- A fuse door must stay locked until the earthing switch is closed. This link lies under the heel of the door's pawl, and the switch draws it away.
- Datum: y back from the cubicle's front face, z from the link's centre line at rest.
- Drive: an 8 mm pin with 4.6 mm of grip, at y = 452.5, z = 0. It circles a shaft at y = 480, z = 59 on a 65 mm radius, and in 90° moves 86 mm back and 31 mm up.
- Guide: a slot 4.6 mm wide and 20.6 mm high at y = 120, set 22 mm sideways from the pin's plane.
- Pawl: in the guide's plane, pivot at y = 40, z = 60, rim radius 74.5 mm. Locked, its heel spans y = 22 to 96 at z = 11.5. Released, it must swing past the link.
- A 250 N pull on the locked door presses the heel down with about 125 N.
- With the door open, the pawl drops and its rim stands before the drawn link, which must then keep the switch closed. 250 N on the switch's 440 mm lever give 110 N m, of which its spring takes 13. The rest acts on the link 34 mm from the shaft and pushes it forward with about 2900 N.
- Dry interior; 120 a year.

One piece serves as link and bolt at once. It is two straight bars, 20 mm high and 8 mm thick, laser-cut from S355 and welded to either side of a block of 12 x 12 x 50 mm. An 8 mm eye takes the switch's pin, and the front end runs through the guide to y = 8, under the whole heel.

Standing on edge, the front bar is stiff against the pawl. The heel presses at most 24 mm in front of the guide: 125 x 24 / (8 x 20² / 6) = 6 N/mm².

Pin and pawl lie in planes 22 mm apart, so the block leads across between y = 180 and 230. That is 60 mm behind the guide at rest, and the bolt only moves away from there, so the block never reaches the slot. The front bar is centred on the pawl's plane. The rear bar runs close beside the switch's blade, so it lies 2 mm off the pin's plane, toward the pawl's, and 12 mm are left for the block. The block is lower than the bars, which leaves room for 3 mm fillet welds above and below it.

As the pin rises the link tilts by about 4°, which the slot's 0.6 mm of spare height allows. Drawn back, the tip stands near y = 96. It clears the pawl's rim by about 1 mm and is still held in the guide.

The open door sets the thickness, because the link must then keep the switch closed. Between pin and guide it is a strut 419 mm long. A 4 mm strip buckles sideways at 9.87 x 210,000 x (20 x 4³ / 12) / 419² = 1260 N, and the lever brings 2900 N: a hand could open the switch with the fuses in reach. At 8 mm the link buckles at eight times as much, 10 kN.

The bars' middles are 20 mm apart, so the push also bends them. The worst place is the rear bar where it leaves the block, 223 mm from the pin: 2900 x 20 x 223 / 419 = 31 N m, or 145 N/mm², which the strut's bow raises to about 205. The push itself adds 18. The round rim meets the tip's upper corner at about 45°, so it also presses the tip down about as hard, which adds about 70 there. Together that is about 290 N/mm², and S355 yields at 355.

The guide's slot has to grow to 8.6 mm, equally to both sides, and the pin's grip to 8.6 mm, all of it away from the switch's blade. Both are asked of their designers. The pin has still to be checked for the same 2900 N, which the longer grip puts 4.3 mm from the blade instead of 2.3. The rim puts about 3000 N on the guide and 4000 N on the pawl's pivot; both, with their brackets, have still to be checked before the switch can be said to stay closed.

The part in CadQuery (millimetres):

```python
"""Interlock bolt. Lies under the heel of the door's pawl until the earthing switch draws it back; the origin is in its eye."""

from math import atan2, cos, degrees, radians
import cadquery as cq

PIVOT_D = 8
ROD_W = 20
ROD_T = 8  # a 4 mm strip would buckle when the pawl's rim stops it
BLADE_SIDE = 2  # the rear bar's face beside the switch's blade, from the pin's plane
BLOCK_L, BLOCK_H = 50, 12  # lower than the bars, with room for its welds
EARTH_SHAFT = (480, 1290)
HV_THROW = 90
EARTH_JAW = (716, 1180)
EARTH_ANGLE = degrees(atan2(EARTH_JAW[1] - EARTH_SHAFT[1], EARTH_JAW[0] - EARTH_SHAFT[0])) - HV_THROW
BOLT_CRANK, BOLT_TIP_Y, BOLT_STEP, BOLT_GUIDE_Y = 65, 8, 22, 120  # door interlock
BOLT_Y = EARTH_SHAFT[0] + BOLT_CRANK * cos(radians(EARTH_ANGLE))

step = BOLT_GUIDE_Y + 60 - BOLT_Y
tip = BOLT_TIP_Y - BOLT_Y
half = ROD_T / 2


def bar(x0, x1, y0, y1, height):
    return cq.Workplane("XY").box(x1 - x0, y1 - y0, height, centered=False).translate((x0, y0, -height / 2))


# two straight bars, welded to either side of a block
rear = bar(BLADE_SIDE - ROD_T, BLADE_SIDE, step, 12, ROD_W)
front = bar(-half - BOLT_STEP, half - BOLT_STEP, tip, step + BLOCK_L, ROD_W)
block = bar(half - BOLT_STEP, BLADE_SIDE - ROD_T, step, step + BLOCK_L, BLOCK_H)
part = rear.union(block).union(front)

eye = cq.Workplane("YZ").circle(PIVOT_D / 2).extrude(ROD_T, both=True)

result = part.cut(eye)
```
